The cap closes a fibre plug from behind and passes the cable's 40 N pull to the housing. Sizes in mm: x back from the housing's nose, z up from the axis.

- Housing, ending at x 16.4: socket 3.45 square at x 7.05, widening 0.6° a side; side windows x 8.2 to 10, 2.5 high; top wall slit 2 wide from x 4.2. The slit removes the top flat (z 1.425) of the barrel's hexagonal guide, which the cap must restore.
- Barrel flange, 2.7 hexagon: stopped at x 7.2.
- Spring: 2.3 across, rear end at x 13.0, up to 6.5 N.
- Tube, 1.5 across: slides back to x 14.7.
- Brass post: 2.5 shank, x 15.2 to 18.9, with an anchoring groove 0.2 deep at x 17.3 to 18.1.
- Clip, pressed on from above: pocket 4.57 wide, open below, its roof at z 2.285; roof rib down to z 1.95, x 16.45 to 17.95; below it a lip on one side, left or right, 0.5 inward, its top sloping 30° down from z −1.25.

V-0, room air. 200,000 a year.

Glass-filled V-0 PBT is stiff enough for small barbs and hardly swells in room air. The cap is moulded over the post, so no joint has to be made later.

The barbs stand 0.35 mm proud and 2.1 mm high, clear of the windows' rounded corners. They are relieved toward the bottom, where the slit housing opens least. Together they bear on 1.06 mm², and the spring pushes the cap back while the cable pulls it: (40 + 6.5) / 1.06 = 44 MPa. All stops leave 0.15 mm of overtravel, so the barbs drop in.

A tongue 1.9 mm wide and 0.81 mm thick fills the slit, and its underside is the missing hexagon flat. It also lets the cap in one way up only.

The spring pocket is 2.45 mm at its floor and opens forward with draft. It leaves walls of 0.41 mm at the front. Behind the housing, a neck 3.8 mm high takes the clip's rib and lips, with 30° lower chamfers for the lips. A 0.9 mm collar stands behind it.

The model, in OpenSCAD:

```openscad
// Rear cap. Its origin is on its rear face, with the post's.

$fn = 96;

eps = 0.01;

draft = 0.6;
play = 0.05;
end_play = 0.15;
frame = 4.47;
frame_r = 0.4;
window_x = 8.2;
window_len = 1.8;
housing_len = 16.4;
key_af = 2.85;
slit_x = 4.2;
slit_w = 2;
stroke = 1.2;
flange_end = 6;
spring_len = 7;
cap_end = 18.9;
spigot = 3.4;
spigot_r = 0.4;
pocket_d = 2.45;
throat_d = 1.7;
barb = 0.38;
barb_h = 2.1;
barb_land = 0.3;
barb_relief = 0.19;
barb_relief_h = 1.6;
neck_h = 3.8;
neck_chamfer = 0.7;
catch_angle = 30;
collar_t = 0.9;
spigot_x = flange_end + stroke;
neck_x = housing_len + end_play;
collar_x = cap_end - collar_t;
shank_len = 3.7;
shank_d = 2.5;
anchor_x = -1.6;
groove_w = 0.8;
groove_depth = 0.2;

function taper(length, angle = draft) = length * tan(angle);

// Stands its children along X from x, with their own x and y along Y and Z
module along_x(x = 0) {
    translate([x, 0, 0]) rotate([90, 0, 90]) children();
}

// A solid about X through the steps [x, diameter]
module turned(steps) {
    points = concat(
        [[0, steps[0][0]]],
        [for (s = steps) [s[1] / 2, s[0]]],
        [[0, steps[len(steps) - 1][0]]]
    );
    along_x() rotate_extrude() polygon(points);
}

module slit(start, width) {
    hull() {
        translate([start + width / 2, 0]) circle(d = width);
        translate([start + width / 2, -width / 2])
            square([housing_len - start - width / 2, width]);
    }
}

module post_shank() {
    groove_d = shank_d - 2 * groove_depth;
    turned([
        [-shank_len, shank_d], [anchor_x, shank_d], [anchor_x, groove_d],
        [anchor_x + groove_w, groove_d], [anchor_x + groove_w, shank_d], [eps, shank_d]
    ]);
}

module spring_pocket() {
    mouth = spigot_x - eps;
    pocket_end = flange_end + spring_len;
    turned([
        [mouth, pocket_d + 2 * taper(pocket_end - mouth)], [pocket_end, pocket_d],
        [pocket_end, throat_d], [cap_end - shank_len + eps, throat_d]
    ]);
}

barb_x = window_x + end_play;
barb_end = window_x + window_len;
crest = spigot / 2 + barb;
foot = -barb_h / 2;

module barb_side() {
    linear_extrude(2 * barb_h, center = true)
        polygon([
            [barb_x, 0], [barb_end, 0], [barb_end, crest],
            [barb_end - barb_land, crest], [barb_x, spigot / 2]
        ]);
}

module one_barb() {
    intersection() {
        along_x(barb_x - eps)
            linear_extrude(window_len)
                polygon([
                    [0, foot], [crest - barb_relief, foot],
                    [crest, foot + barb_relief_h], [crest, -foot], [0, -foot]
                ]);
        barb_side();
    }
}

// Two barbs, relieved below, where the socket's walls spread least
module barbs() {
    one_barb();
    mirror([0, 1, 0]) one_barb();
}

// The square spigot goes in a little further than it sits, so that the barbs snap
module spigot_body() {
    length = neck_x - spigot_x;
    corner = spigot / 2 - spigot_r;
    along_x(neck_x)
        hull()
            for (y = [-corner, corner], z = [-corner, corner])
                translate([y, z, -length])
                    cylinder(h = length, r1 = spigot_r, r2 = spigot_r + taper(length));
}

// The tongue lets it in one way up only, keeps dust out of the slit, and is the top flat of the barrel's hexagon
module tongue() {
    translate([0, 0, key_af / 2])
        linear_extrude((frame - key_af) / 2)
            slit(slit_x + end_play, slit_w - 2 * play);
}

// The clip keys into the neck: its lip rides over the upper chamfer and catches under the flatter lower one
module neck() {
    side = frame / 2;
    top = neck_h / 2;
    run = neck_chamfer / tan(catch_angle);
    neck_half = [
        [side - run, -top], [side, neck_chamfer - top],
        [side, top - neck_chamfer], [side - neck_chamfer, top]
    ];
    along_x(neck_x)
        linear_extrude(collar_x - neck_x + eps)
            polygon(concat(
                neck_half,
                [for (i = [len(neck_half) - 1 : -1 : 0]) [-neck_half[i][0], neck_half[i][1]]]
            ));
}

module collar() {
    along_x(collar_x)
        linear_extrude(collar_t)
            offset(r = frame_r) offset(delta = -frame_r)
                square(frame, center = true);
}

module body() {
    difference() {
        union() {
            spigot_body();
            barbs();
            tongue();
            neck();
            collar();
        }
        spring_pocket();
    }
}

difference() {
    translate([-cap_end, 0, 0]) body();
    post_shank();
}
```
